The arm of a slide stainer's gantry rides on a front rail, and this part joins its front end to the single carriage there. Take the centre of the carriage's top as datum. The carriage is 35 mm long along the rail and 27 wide, with four M3 threads, 15 apart along the rail and 20 across.

The arm is an upright bar 12 mm thick. Its end face lies 17 mm in front of the datum, its middle 16.5 to the right, and it spans heights 34 to 104. It has M4 threads in that face at heights 44 and 94. A cover leaves room up to 22.5 mm in front and 22.5 to the right. The leg bears about 30 N while the arm runs to and fro in solvent vapour. One goes into each of 200 machines a year.

Two faces at right angles have to be joined, so a single fold does it. I use 3 mm DC01, laser-cut, bent with a 3 mm inner radius and powder-coated.

The upright stands against the arm's end face and rises 104 mm to the arm's top edge. It is 46.5 mm wide, enough to reach both the carriage and the bar, which sits off to one side. Its front lies 20 mm before the datum, 2.5 mm clear of the cover. The button heads of the two M4 screws stand 2.2 mm high in that gap and leave 0.3 mm; taller cap heads would hit the cover.

The foot runs 35 mm back over the whole width of the carriage and has four 3.4 mm holes. The front two start only 2.3 mm behind the bend, where 3 mm sheet wants about 6, and bending would pull them oval. These two are therefore drilled from below after bending, not laser-cut. The upright stands 18.5 mm in front of the carriage's centre, so 30 N bends the foot with 555 N mm. Over 46.5 x 3² / 6 = 70 mm³ that is 8 N/mm². The thickness therefore serves stiffness, not strength.

CAD program (build123d, mm):

```python
"""Front leg, drawn in the machine's coordinates: x to the right, y to the rear, z up from the floor.

The brief's datum, the centre of the carriage's top, lies at (-321, 40, 306).
Most of the constants and screws below belong to other parts of the machine.
"""

import math
from build123d import *

X, Y, Z, CUT = Vector(1, 0, 0), Vector(0, 1, 0), Vector(0, 0, 1), Mode.SUBTRACT
SIDES = (-1, 1)
HALF = 525
BACK = 610
TOP = 582
PANEL = 12
INSET = 3
SILL_Z = 287
SILL_TOP = 308
WALL_Y = 566
STEEL, THIN, LEG = 2, 1.5, 3  # sheet thicknesses; each bend has an inner radius of one thickness
BASE_Z = 36
RIM_Z = 106
UPPER_X, FRAME_X = HALF - INSET, HALF - PANEL - STEEL  # the side covers above the step, inner face of the side frames
BEZEL_X = -63
BEZEL_TOP = 240
BEZEL_GAP = 5
WINDOW_W = 220
WINDOW_Z = 139
TILT_AT = (PANEL + 4, BEZEL_TOP + BEZEL_GAP / 2)
TILT_X = [BEZEL_X + s * 140 for s in SIDES]
PITCH, ROW_PITCH = 66.5, 146
COLUMNS = [-402 + k * PITCH for k in range(12)]
ROWS = [125 + k * ROW_PITCH for k in range(3)]
LOAD = COLUMNS[:2]
UNLOAD = COLUMNS[9:]
WASH = COLUMNS[7:]
DECK_Z = 113
DECK_HALF = 71
TANK_H = 110
PAN_Y = (ROWS[0] - 69.5, ROWS[0] + 69.5)
PAN_TOP = 132
RACK_Z = 139
WIRE = 1.6
HANGER_RISE = 20
V_SEAT = WIRE / 2 * math.sqrt(2)  # the wire's middle above the root of a V
EAR_Z = DECK_Z + TANK_H + V_SEAT - RACK_Z
DRAWERS = {"load": (sum(LOAD) / 2, PITCH + 8.75), "unload": (sum(UNLOAD) / 3, 1.5 * PITCH + 8.75)}
SLIDE_WALLS = [(x + s * half, s) for x, half in DRAWERS.values() for s in SIDES]  # inner face, and the way out
FRONT_T = 28
RUNNER_T = 10
RUNNER_Y = 34
RUNNER_Z = 61
DRAWER_SENSOR_Y = 180
BASIN_Y = (ROWS[0] + DECK_HALF, 492)
BASIN_Z = 84.5
SPLASH = (25, 250)
MANIFOLD = 25
DRAIN_AT = (-380, 440)
DRAIN_Z = 62
SEAL_T = 1.5
WATER_Z = BASIN_Z - SEAL_T - MANIFOLD / 2
HOSE_X = (420, 480)
VALVE_AT = Vector(HOSE_X[1], 250, WATER_Z)
HOOK_X, HOOK_Y = COLUMNS[0], ROWS[2]
ARM_X = HOOK_X + 105  # outer face of the arm cover
X_RANGE, Y_RANGE, Z_RANGE = (-6, 752), (-295, 3), (-123, 2)
RAIL_H = 13
CARRIAGE_L = 35
ANGLE_T = 6
FRONT_BEAM_Y = (9, 49)
REAR_BEAM_TOP = 270
FRONT_BEAM_TOP, FRONT_RAIL_Y, REAR_RAIL_Y = SILL_Z + ANGLE_T, 40, 502
FRONT_CAR, REAR_CARS = [ARM_X - 24], [ARM_X - 55, ARM_X - 5]
X_BELT_Y, X_MOTOR, X_IDLER, X_TEETH = 532, -450, 483, 36
Y_BELT_Z, Y_MOTOR, Y_IDLER, Y_TEETH, Y_SPACER = 388, 520, 50, 20, 25
ARM_Y = (23, 551)
ARM_Z = (340, 410)
ARM_T = 12
ARM_W = 48
ARM_FACE, Y_RAIL_Z, Y_CAR = ARM_X - THIN - ARM_T, 355, HOOK_Y + 8
HEAD_T = 8
HEAD_Y = (HOOK_Y - 5, HOOK_Y + 50)
HEAD_BACK = ARM_FACE - RAIL_H
HEAD_FACE, Z_RAIL_Y, Z_CAR = HEAD_BACK - HEAD_T, HOOK_Y + 33, 460
TOWER_W = 86
TOWER_Y = HOOK_Y - 82
BLOCK_T = 30
MODULE = 1
PINION_TEETH = 24
HOOK_FACE = HEAD_FACE - RAIL_H - BLOCK_T
GEAR_RACK_H = 12
GEAR_RACK_Z = (367, 507)
GEAR_Y = HOOK_Y + 9
PINION_Z = 375
PITCH_LINE = HOOK_FACE + GEAR_RACK_H - MODULE
PINION_X, Z_MOTOR_Y = PITCH_LINE + MODULE * PINION_TEETH / 2, HEAD_Y[0] - STEEL
CARRY = 117  # lift of a rack in transit
HOOK_V = RACK_Z + EAR_Z + HANGER_RISE + CARRY - V_SEAT
FORK_Z = (RACK_Z + CARRY, RACK_Z + CARRY + 12, HOOK_V + 9, HOOK_V + 23)
CLAMP_X = ARM_X - 30
CLAMP_SCREWS = 15
X_CHAIN = dict(at=(30, 534, BASE_Z), end=ARM_X - 30, high=15, wide=24, r=38)
Y_CHAIN = dict(at=(ARM_X - 9, 230, ARM_Z[1]), end=HOOK_Y - 45, high=10, wide=12, r=15)
HOOD_T = 5
HOOD_R = 170
HOOD_LEAN = 3
HOOD_NOSE = -5
HOOD_CENTRE = (HOOD_NOSE + HOOD_R, TOP - HOOD_R)
LEAN = Vector(0, -math.sin(math.radians(HOOD_LEAN)), math.cos(math.radians(HOOD_LEAN)))  # up the hood's front
OUT = X.cross(LEAN)
KNEE = Vector(0, *HOOD_CENTRE) + OUT * HOOD_R  # where the straight front meets the curve
HANDLE_AT = KNEE - LEAN * 49
HANDLE_L = 96
HINGE_AT = (WALL_Y - 0.5, TOP + 4)
HINGE_X = (-400, 0, 400)
STRUT_FOOT = (520, 345)
FLAG_AT = (474, 517)
BAY_Y = WALL_Y + STEEL
SUPPLY_AT = (-290, 215)
BOARD_AT = (-30, 190)
FAN_AT = (280, 335)
BOARD_T = 1.6
STANDOFF = 6
BOARD_POSTS = [*[(85 * i, 45 * j) for i in SIDES for j in SIDES], (7, -34)]  # the fifth carries the sockets
FAN_T = 25
FAN_HOLES = 105
FAN_POST = 16
FILTER_AT = (FAN_AT[0], 192)
FILTER = (320, 150, 25)
SENSOR_HOLE = (146, 92)


def place(at, z=Z, x=None):
    return Plane(at, x_dir=x, z_dir=z).location


def grid(at, u, v):
    return [Vector(at) + u * (i / 2) + v * (j / 2) for i in SIDES for j in SIDES]


def guide(cars, along, up, travel, pitch):
    first, last = Vector(cars[0]) + along * travel[0], Vector(cars[-1]) + along * travel[1]
    return dict(at=(first + last) / 2, along=along, up=up, length=(last - first).length + CARRIAGE_L - 1, cars=[Vector(c) for c in cars], pitch=pitch)


def rail_holes(g):
    count = int((g["length"] - 16) // g["pitch"])
    return [g["at"] + g["along"] * g["pitch"] * (k - count / 2) for k in range(count + 1)]


GUIDES = {"Front rail": guide([(x, FRONT_RAIL_Y, FRONT_BEAM_TOP) for x in FRONT_CAR], X, Z, X_RANGE, 75),
          "Rear rail": guide([(x, REAR_RAIL_Y, REAR_BEAM_TOP) for x in REAR_CARS], X, Z, X_RANGE, 75),
          "Arm rail": guide([(ARM_FACE, Y_CAR, Y_RAIL_Z)], Y, -X, Y_RANGE, 75),
          "Lift rail": guide([(HEAD_FACE, Z_RAIL_Y, Z_CAR)], Z, -X, Z_RANGE, 25)}
IDLERS = [place((X_IDLER, X_BELT_Y, REAR_BEAM_TOP), Z, -X), place((ARM_FACE, Y_IDLER, Y_BELT_Z), -X, Y)]
CLAMPS = [place((CLAMP_X, X_BELT_Y - X_TEETH / math.pi, REAR_BEAM_TOP + RAIL_H), -Z, -X), place((HEAD_BACK, Y_CAR, Y_BELT_Z - Y_TEETH / math.pi), X, Y)]
MOTORS = [place((X_MOTOR, X_BELT_Y, REAR_BEAM_TOP - ANGLE_T), Z, -Y), place((ARM_FACE - Y_SPACER, Y_MOTOR, Y_BELT_Z), X, -Y), place((PINION_X, Z_MOTOR_Y, PINION_Z), Y, X)]
AIM, PERCH = Vector(0, 1, -1).normalized(), Vector(0, 44.5, SILL_Z - 2 * THIN)  # the axis of the brackets' bend
PERCHES, SENSOR_AT = LOAD + UNLOAD, PERCH + AIM * 2 * THIN + AIM.cross(X) * 10
SENSORS = {**{f"rack {k + 1}": place(SENSOR_AT + X * x, AIM, X if x < 0 else -X) for k, x in enumerate(PERCHES)},
           "load": place((SLIDE_WALLS[1][0], DRAWER_SENSOR_Y, SENSOR_HOLE[1]), -X, -Y), "unload": place((SLIDE_WALLS[2][0], DRAWER_SENSOR_Y, SENSOR_HOLE[1]), X, -Y),
           "x home": place((ARM_X - 78, X_BELT_Y, REAR_BEAM_TOP), Z, -X), "y home": place((ARM_FACE, HEAD_Y[1] - 1, ARM_Z[1] - 6), -X, Y),
           "z home": place((HEAD_FACE, GEAR_Y - 2, GEAR_RACK_Z[1] - 7), -X, -Y), "hood": place((FLAG_AT[0], WALL_Y, FLAG_AT[1]), -Y, -X)}


def on(location, *points):
    return [(location * Pos(p)).position for p in points]


def seats(name, grip):
    g = GUIDES[name]
    return [p for c in g["cars"] for p in grid(c + g["up"] * (RAIL_H + grip), g["along"] * 15, g["along"].cross(g["up"]) * 20)]


def motor_holes(k, grip):
    return on(MOTORS[k], *grid((0, 0, grip), X * 31, Y * 31))  # NEMA 17


def fix(kind, d, length, way, points):
    """Like screws: each has its head's seat at a point, and its head toward way."""
    return [(f"{kind} screw M{d}x{length}" if kind != "Tapping" else f"Tapping screw {d}x{length}", d, length, Vector(way), Vector(p)) for p in points]


def sensor_screws(*names):
    return [s for n in names for s in fix("Cap", 3, 8 if "rack" in n else 10, Plane(SENSORS[n]).z_dir, on(SENSORS[n], (-6, 0, 4.8)))]


FLANGE_Z, POST_Y = BASE_Z + STEEL, PANEL + STEEL
SCREWS = {
    "frames": fix("Button", 4, 6, Z, [(s * 498, y, FLANGE_Z) for s in SIDES for y in (50, 300, 545)]),
    "slide walls": fix("Button", 4, 6, Z, [(x + s * 15, y, FLANGE_Z) for x, s in SLIDE_WALLS for y in (70, 460)]),
    "pan": fix("Button", 4, 6, Y, [(x + s * 15, PAN_Y[0] + THIN, PAN_TOP + 13) for x, s in SLIDE_WALLS[1:3]]),
    "basin": fix("Button", 4, 8, -Y, [(x + PITCH / 2, BASIN_Y[1] - THIN, SPLASH[1] - 10) for x in WASH[::3]]),
    "drain": fix("Button", 4, 8, Y, [(DRAIN_AT[0] + s * 24, BACK + STEEL, DRAIN_Z) for s in SIDES]),
    "valve": fix("Button", 4, 6, Z, [(VALVE_AT.X - 25, VALVE_AT.Y + s * 15, FLANGE_Z) for s in SIDES]),
    "front beam": fix("Button", 4, 10, Z, [(s * 494, y, FRONT_BEAM_TOP) for s in SIDES for y in (26, 41)]),
    "rear beam": fix("Button", 4, 10, Z, [(s * 499, y, REAR_BEAM_TOP) for s in SIDES for y in (514, 540)]),
    **{name: fix("Cap", 3, 8, g["up"], [p + g["up"] * 3.5 for p in rail_holes(g)]) for name, g in GUIDES.items()},
    "front foot": fix("Button", 3, 6, Z, seats("Front rail", LEG)),
    "rear foot": fix("Button", 3, 6, Z, seats("Rear rail", LEG)),
    "head": fix("Cap", 3, 12, -X, seats("Arm rail", HEAD_T + 1)),
    "hook": fix("Cap", 3, 35, -X, seats("Lift rail", BLOCK_T + STEEL)),
    "x motor": fix("Button", 3, 10, Z, motor_holes(0, ANGLE_T)),
    "y motor": fix("Countersunk", 3, 40, X, motor_holes(1, Y_SPACER + ARM_T)),
    "z motor": fix("Button", 3, 6, Y, motor_holes(2, STEEL)),
    "x idler": fix("Button", 4, 8, Z, on(IDLERS[0], (22, 0, LEG), (32, 0, LEG))),
    "y idler": fix("Button", 4, 8, -X, on(IDLERS[1], (22, 0, LEG), (32, 0, LEG))),
    "x clamp": fix("Tapping", 2.9, 9.5, Z, on(CLAMPS[0], *[(s * CLAMP_SCREWS / 2, 5.5, -LEG) for s in SIDES])),
    "y clamp": fix("Tapping", 2.9, 16, -X, on(CLAMPS[1], *[(s * CLAMP_SCREWS / 2, 5.5, -HEAD_T) for s in SIDES])),
    "legs": [s for y, way in zip(ARM_Y, (-Y, Y)) for s in fix("Button", 4, 12, way, [Vector(ARM_FACE + ARM_T / 2, y, z) + way * LEG for z in (350, 400)])],
    "arm cover": fix("Button", 3, 6, X, [(ARM_X, y, z) for y, z in ((33, 388), (60, 364), (335, 404), (335, 368), (524, 377), (543, 390))]),
    "carrier": fix("Button", 3, 6, Y, [(X_CHAIN["end"] + s * 10, ARM_Y[1] + LEG + STEEL, 310) for s in SIDES]),
    "lift bracket": fix("Button", 3, 10, -Y, [(HEAD_BACK - HEAD_T / 2, Z_MOTOR_Y, z) for z in (333, 417)]),
    "guide": fix("Button", 3, 8, Y, [(HEAD_BACK - HEAD_T / 2, HEAD_Y[1] + STEEL, z) for z in (FORK_Z[3] - 58, FORK_Z[3] - 8)]),
    "gear rack": fix("Button", 3, 6, -X, [(HOOK_FACE - STEEL, GEAR_Y, z) for z in (380, 436, 492)]),
    "tower": fix("Button", 3, 8, Y, [(HEAD_BACK - HEAD_T / 2, HEAD_Y[1] + THIN, z) for z in (492, 508)]),
    "cheeks": fix("Button", 3, 5, -Y, [(ARM_X - TOWER_W / 2 + s * 28, TOWER_Y, z) for s in SIDES for z in (468, 492)]),
    "x chain": fix("Button", 3, 6, Z, [Vector(X_CHAIN["at"]) + (-12, 0, 2)]),
    "y chain": fix("Button", 3, 6, Z, [Vector(Y_CHAIN["at"]) + (0, 12, 2)]),
    "perches": fix("Button", 3, 6, -Z, [(x + s * 15.5, 35, SILL_Z - THIN) for x in PERCHES for s in SIDES]),
    "rack sensors": sensor_screws(*list(SENSORS)[:5]), "drawer sensors": sensor_screws("load", "unload"),
    **{name: sensor_screws(name) for name in ("x home", "y home", "z home", "hood")},
    "sill": fix("Button", 3, 6, Z, [(x, FRONT_BEAM_Y[0] + ANGLE_T / 2, SILL_TOP) for x in (-480, -160, 160, 480)]),
    "posts": fix("Button", 4, 8, Y, [(x + s * 15, POST_Y, z) for x, s in SLIDE_WALLS for z in (80, 240)]),
    "corners": fix("Button", 4, 8, Y, [(s * 498, POST_Y, z) for s in SIDES for z in (80, 240)]),
    "tilt fixed": fix("Button", 4, 8, Y, [(x + s * 12, POST_Y, TILT_AT[1] + 13) for x in TILT_X for s in SIDES]),
    "tilt leaves": fix("Button", 4, 8, Y, [(x + s * 12, POST_Y, TILT_AT[1] - 13) for x in TILT_X for s in SIDES]),
    "screen": fix("Button", 4, 8, Y, grid((BEZEL_X, POST_Y, WINDOW_Z), X * (WINDOW_W + 30), Z * 110)),
    **{f"{name} front": fix("Button", 4, 8, Y, grid((x, FRONT_T + STEEL, 177), X * (2 * half - 60), Z * 54)) for name, (x, half) in DRAWERS.items()},
    **{f"{name} strike": fix("Tapping", 2.9, 9.5, Y, [(x + s * 12, FRONT_T + 1.2, BASE_Z + 8) for s in SIDES]) for name, (x, half) in DRAWERS.items()},
    **{f"{name} tray": [c for s in SIDES for c in fix("Button", 4, 5, -X * s, [(x + s * (half - RUNNER_T - STEEL), RUNNER_Y + y, RUNNER_Z) for y in (35, 265)])] for name, (x, half) in DRAWERS.items()},
    "runners": [c for x, s in SLIDE_WALLS for c in fix("Button", 4, 5, X * s, [(x + s * STEEL, RUNNER_Y + y, RUNNER_Z) for y in (60, 280)])],
    "catches": fix("Button", 3, 8, Z, [(x + s * 12, FRONT_T + 10, BASE_Z + 3) for x, half in DRAWERS.values() for s in SIDES]),
    "wall": fix("Button", 4, 6, Y, [(s * 498, BAY_Y, z) for s in SIDES for z in (125, 275, 420)]),
    "supply": fix("Button", 4, 5, -Y, grid((SUPPLY_AT[0], WALL_Y, SUPPLY_AT[1]), X * 150, Z * 50)),
    "board": fix("Button", 3, 6, Y, [(BOARD_AT[0] - x, BAY_Y + STANDOFF + BOARD_T, BOARD_AT[1] + y) for x, y in BOARD_POSTS]),
    "filter box": fix("Button", 4, 6, Y, grid((FILTER_AT[0], BAY_Y + THIN, FILTER_AT[1] - 12), X * (FILTER[0] + 16), Z * 110)),
    "fan": fix("Countersunk", 4, 35, Y, grid((FAN_AT[0], BAY_Y + FAN_POST + FAN_T, FAN_AT[1]), X * FAN_HOLES, Z * FAN_HOLES)),
    "rear panel": fix("Button", 4, 6, Y, [(x, BACK + THIN, z) for z in (RIM_Z - 9, TOP - 13) for x in (-490, -160, 160, 490)]),
    "door": fix("Button", 3, 5, Y, grid((FILTER_AT[0], BACK + 2 * THIN, FILTER_AT[1]), X * (FILTER[0] + 18), Z * 100)),
    "covers": [c for s in SIDES for c in fix("Button", 4, 14, X * s, [(s * UPPER_X, y, z) for y, z in ((80, 227), (180, 227), (480, 267))])],
    "hood leaves": fix("Button", 4, 12, Z, [(x + s * 16, HINGE_AT[0] - 21, TOP + STEEL) for x in HINGE_X for s in SIDES]),
    "wall leaves": fix("Button", 4, 6, Z, [(x + s * 16, HINGE_AT[0] + 21, TOP + STEEL) for x in HINGE_X for s in SIDES]),
    "struts": [c for s in SIDES for c in fix("Button", 5, 8, X * s, [(s * (FRAME_X + STEEL), *STRUT_FOOT)])],
    "handle": fix("Button", 4, 12, -OUT, [HANDLE_AT - OUT * (HOOD_T + 0.8) + X * (s * HANDLE_L / 2) for s in SIDES]),
}
CLEARANCE = {2.9: 3.4, 3: 3.4, 4: 4.5, 5: 5.5}
SINK = 2.24


def block(x, y, z, mode=Mode.ADD):
    with Locations(tuple(sum(span) / 2 for span in (x, y, z))):
        Box(*[abs(b - a) for a, b in (x, y, z)], mode=mode)


def flange(corner, along, back, out, long, t=STEEL, r=None):
    """A square bend and its leg. The outer corner runs from corner by along; the sheet lies toward back, the leg stands long toward out."""
    r = r or t
    with BuildSketch(Plane(corner, x_dir=back, z_dir=back.cross(out))) as section:
        with Locations((r + t, r + t)):
            Circle(r + t)
            Circle(r, mode=CUT)
        Rectangle(r + t, r + t, align=Align.MIN, mode=Mode.INTERSECT)
        with Locations((0, r + t)):
            Rectangle(t, long - r - t, align=Align.MIN)
    extrude(section.sketch, along.length, dir=along)


def holes(keys, tool, shift=(0, 0, 0), mode=CUT):
    add([place(at - shift, way) * tool(name, d, length) for key in keys for name, d, length, way, at in SCREWS[key]], mode=mode)


def pin(d, length, top=0):
    return Solid.make_cylinder(d / 2, length, Plane((0, 0, top - length)))


def clear(*keys, shift=(0, 0, 0)):
    sunk = lambda d: pin(CLEARANCE[d], 20) + Solid.make_cone(0, SINK * d / 2, SINK * d / 2, Plane((0, 0, -SINK * d / 2)))
    holes(keys, lambda name, d, length: sunk(d) if "Countersunk" in name else pin(CLEARANCE[d], length + 1), shift)


y, z = ARM_Y[0] - LEG, FRONT_BEAM_TOP + RAIL_H
with BuildPart() as leg:
    block((ARM_X - ARM_W, ARM_X - THIN), (y, ARM_Y[0]), (z + 2 * LEG, ARM_Z[1]))
    flange((ARM_X - ARM_W, y, z), X * (ARM_W - THIN), Z, Y, 35, LEG)
    clear("legs", "front foot")

result = leg.part
```
